Along the upper edge of the robot's left side panel we need one fitting with two jobs: hold the panel to the frame, and take the two screws of the removable cover above it.

Heights are from the top of the frame's steel tabs; x runs rearward from the front tab's M5 thread, y outward from the robot's centre plane.
- Tab threads: (0, 273) and (173, 245), both screwed from above
- Panel: ABS, inner face at y about 291 at the tabs' height, leaning in to 289 at its edge, and curving in slightly behind x 180; the edge is at height 43
- In the way: the frame's rail, whose outer face is at y 237.5 from height 0 to 25, and the handlebar's foot, at heights 50 to 56, which reaches out to y 274 beside the rear cover screw
- Cover screws: M4, level, from outside, at x 24 and 192, height 51; they are undone at every service

Panel and fittings weigh about 1 kg and see 5 g, so allow 50 N at either tab. It is dry in there. 120 a year.

Four screw points and a curved wall ask for one long piece: a bar 212 long and up to 11 thick, whose outer face follows the panel's inside and is bonded to it. It stops 2 below the panel's edge, so it doesn't hold the cover off its seam.

At the cover screws two bosses, 16 wide, rise to a height of 58. Each has a 5 mm bore for a melted-in M4 insert, because a thread cut in nylon would wear out with repeated service.

Two feet, 24 wide and 6 thick, lie on the tabs. The front screw is only 18 from the panel, so its foot stays plain. The rear one is 46 away, and a plain foot would see 50 × 46/111 = 21 MPa at its hole all through a bumpy ride. Two ribs, 3 thick and 16 high, stiffen it and leave 18 between them for the screw's head. If they reached 7 inward of the screw, as the front foot does, the rear foot and its ribs would end at y 238, only 0.5 from the rail, and a welded rail can stray further than that from its tab. So they end at y 240, 2.5 from the rail; the screw's head still lies wholly on the foot.

PA12 powder printing gives the fitted face without a tool.

The model, in FreeCAD:

```python
"""Left brace, drawn where it stands in the robot: the tabs' top is at z = 699, the front tab's thread at x = 146, and outward is -y."""

import math
import FreeCAD as App
import Part
from FreeCAD import Vector

SIDES = (-1, 1)
CLEAR = {3: 3.4, 4: 4.5, 5: 5.5, 6: 6.6, 8: 9}
WALL = 3
BOND = 0.05
HULL = [(230, -402, 408, 264, 222), (440, -386, 403, 286, 240), (650, -370, 398, 295, 247), (860, -354, 393, 280, 230)]
NOSE_FLAT, NOSE_SWEEP, NOSE_R, TAIL_FLAT, TAIL_SWEEP, TAIL_R, CROWN_R, FLANK_X, FLANK_R = 130, 14, 85, 156, 9, 64, 300, -110, 800
WAIST_Z = 742
COVER_SCREWS, COVER_SCREW_Z = (170, 338), 750
CLEAT_FOOT = 6
CORNER_CLEAT_X = 319
RAIL_Z = 699


def rounded(points, z, depth=0):
    """A wire at height z, depth inside the convex outline with corners (x, y, radius)."""
    corners = [Vector(x, y, z) for x, y, r in points]
    arcs = []
    for i, p in enumerate(corners):
        r = points[i][2]
        back = (corners[i - 1] - p).normalize()
        ahead = (corners[(i + 1) % len(corners)] - p).normalize()
        inward = (back + ahead).normalize()
        half_angle = back.getAngle(ahead) / 2
        centre = p + inward * (r / math.sin(half_angle))
        reach = r / math.tan(half_angle)
        scale = (r - depth) / r
        start = centre + (p + back * reach - centre) * scale
        end = centre + (p + ahead * reach - centre) * scale
        arcs.append((start, centre - inward * (r - depth), end))
    edges = []
    for i, (start, middle, end) in enumerate(arcs):
        edges.append(Part.Arc(start, middle, end).toShape())
        edges.append(Part.LineSegment(end, arcs[(i + 1) % len(arcs)][0]).toShape())
    return Part.Wire(edges)


def both(half):
    """A half outline and its mirror image about y = 0."""
    return half + [(x, -y, r) for x, y, r in half[::-1]]


def block(x0, x1, y0, y1, z0, z1):
    return Part.makeBox(abs(x1 - x0), abs(y1 - y0), abs(z1 - z0), Vector(min(x0, x1), min(y0, y1), min(z0, z1)))


def rod(d, z0, z1, x=0, y=0):
    return Part.makeCylinder(d / 2, abs(z1 - z0), Vector(x, y, min(z0, z1)))


def body_form(depth=0):
    """The body's flanks, or the surface that lies depth under them."""
    plans = [rounded(both([(nose, NOSE_FLAT, CROWN_R), (nose + NOSE_SWEEP, slim, NOSE_R), (FLANK_X, half, FLANK_R), (tail - TAIL_SWEEP, half, TAIL_R), (tail, TAIL_FLAT, CROWN_R)]), z, depth)
             for z, nose, tail, half, slim in HULL]
    return Part.makeLoft(plans, True, False, False, 8)


BRACE_TABS, BRACE_TOP = [(COVER_SCREWS[0] - 24, 273), (CORNER_CLEAT_X, 245)], COVER_SCREW_Z + 7  # a driver reaches both screws beside the handlebar's foot
BRACE_END = 240  # no foot reaches further in: the frame's welded rail lies at 237.5


def make_left_brace():
    """Bonded along the side panel's upper edge: it is screwed to the frame and takes the shoulder cover's screws."""
    x0, x1 = BRACE_TABS[0][0] - 12, COVER_SCREWS[1] + 8
    brace = block(x0, x1, -280, -300, RAIL_Z, WAIST_Z - 2)
    parts = [block(x - 12, x + 12, min(7 - y, -BRACE_END), -300, RAIL_Z, RAIL_Z + CLEAT_FOOT) for x, y in BRACE_TABS]
    parts += [block(x + s * 9, x + s * 12, min(7 - y, -BRACE_END), -300, RAIL_Z, RAIL_Z + 16) for x, y in BRACE_TABS[1:] for s in SIDES]
    parts += [block(x - 8, x + 8, -277, -300, RAIL_Z, BRACE_TOP) for x in COVER_SCREWS]
    brace = brace.multiFuse(parts).removeSplitter()
    brace = brace.common(body_form(WALL).translated(Vector(0, BOND, 0)))
    holes = [rod(CLEAR[5], 600, 800, x, -y) for x, y in BRACE_TABS]
    holes += [Part.makeCylinder(5 / 2, 100, Vector(x, -320, COVER_SCREW_Z), Vector(0, 1, 0)) for x in COVER_SCREWS]
    for hole in holes:
        brace = brace.cut(hole)
    return brace.removeSplitter()


result = make_left_brace()
Part.show(result)
```
